A capsule slip ring carries power and data into a turning camera head. Its rotor turns with the head, and its case must be held still against a drag of less than 0.1 N m.

The case is a plain polycarbonate cylinder, 22 mm across. It passes through a flat plate and stands out 3.5 mm below it; leads leave its end face. The plate has two M2.5 threads on a 16.5 mm radius, at 60° and 135°. Cable grommets on the plate begin 23 mm from the axis, so stay inside that.

Polycarbonate cracks under point loads and under thread-locking fluid. Hold the case evenly, and in a way that stays tight without fluid. It must release again when the slip ring is replaced. The room is dry. 100 pieces a year.

Even pressure rules out a set screw, so this is a slit collar that closes round the whole case. It is milled from 6061-T6 plate, 5 mm thick, which covers the 3.5 mm of case with some to spare.

One side is a broad half of 20.5 mm radius, screwed to the plate with two countersunk M2.5. The other is a jaw only 3 mm thick, free of the plate's screws, so it can bend shut. The slit is 1.6 mm wide, and an M2.5 screw crosses it 17.5 mm from the axis.

At 0.1 N m that screw pulls with about 0.1 / (0.2 × 0.0025) = 200 N, which presses the case with about 7 MPa. With a friction of 0.2 this holds some 3 N m, far above the drag, so the screws can go in dry. A chamfer at the top of the bore leads the case in.

The part in build123d (millimetres):

```python
"""Slip ring clamp. A slit collar, whose thick half is screwed under the plate; its jaw presses all round the case. Origin on its top"""

import math
from build123d import *

LEAD = 0.4  # lead-in chamfer
PITCH = {1.6: 0.35, 2: 0.4, 2.5: 0.45, 3: 0.5, 4: 0.7, 6: 1}
CLEARANCE = {1.6: 1.8, 2: 2.4, 2.5: 2.9, 3: 3.4}
SUNK_HEAD = 2.24  # ISO 10642 head over thread diameter
SLIP_R = 11
CLAMP_R, CLAMP_JAW_R, CLAMP_T, CLAMP_EAR, CLAMP_SLIT, CLAMP_BLEND = 20.5, 14, 5, 4, 1.6, 2
CLAMP_PINCH_X, CLAMP_SCREW_R, CLAMP_SCREW_ANGLES = 17.5, 16.5, (60, 135)
DOWN = (Align.CENTER, Align.CENTER, Align.MAX)


def polar(radius, angles):
    return [(radius * math.cos(math.radians(a)), radius * math.sin(math.radians(a))) for a in angles]


def level(z, facing=1):
    """The plane at height z, with its normal up or down, and x."""
    return lambda points: [Plane((x, y, z), x_dir=(1, 0, 0), z_dir=(0, 0, facing)) for x, y in points]


def section(points, datum=0):
    """A half section to revolve about Z. A point is (radius, height), with a chamfer or, if negative, a round."""
    with BuildSketch(Plane.XZ) as half:
        Polygon(*[(r, z - datum) for r, z, *_ in points], align=None)
        for r, z, *edge in points:
            if edge:
                corner = half.vertices().sort_by_distance((r, z - datum, 0))[0]
                chamfer(corner, edge[0]) if edge[0] > 0 else fillet(corner, -edge[0])
    return half.sketch


def bore(d, depth):
    Cylinder(d / 2, depth, align=DOWN, mode=Mode.SUBTRACT)


def countersunk(d, depth):
    bore(CLEARANCE[d], depth)
    Cone(0, SUNK_HEAD * d / 2, SUNK_HEAD * d / 2, align=DOWN, mode=Mode.SUBTRACT)


def corners(sketch, test):
    return [v for v in sketch.vertices() if test(v.X, v.Y)]


def pinch_plane():
    """Under the head of the screw that draws the slip ring's clamp shut."""
    return Plane((CLAMP_PINCH_X, -CLAMP_EAR, -CLAMP_T / 2), z_dir=(0, -1, 0))


with BuildPart() as clamp:
    with BuildSketch() as outline:
        Circle(CLAMP_R)
        with Locations((0, -CLAMP_EAR)):
            Rectangle(3 * CLAMP_R, CLAMP_R, align=(Align.CENTER, Align.MAX), mode=Mode.SUBTRACT)
        Circle(CLAMP_JAW_R)
        fillet(corners(outline, lambda x, y: y < 0 and abs(x) < CLAMP_JAW_R), CLAMP_BLEND)
    extrude(amount=-CLAMP_T)
    revolve(section([(0, 0), (SLIP_R + LEAD, 0), (SLIP_R, -LEAD), (SLIP_R, -CLAMP_T), (0, -CLAMP_T)]), Axis.Z, mode=Mode.SUBTRACT)
    Box(CLAMP_R, CLAMP_SLIT, CLAMP_T, align=(Align.MIN, Align.CENTER, Align.MAX), mode=Mode.SUBTRACT)
    with Locations(pinch_plane()):
        bore(CLEARANCE[2.5], CLAMP_EAR)
        bore(2.5, 2 * CLAMP_EAR + 3)
        bore(2.5 - PITCH[2.5], CLAMP_R)
    with Locations(*level(-CLAMP_T, -1)(polar(CLAMP_SCREW_R, CLAMP_SCREW_ANGLES))):
        countersunk(2.5, CLAMP_T)

result = clamp.part
```
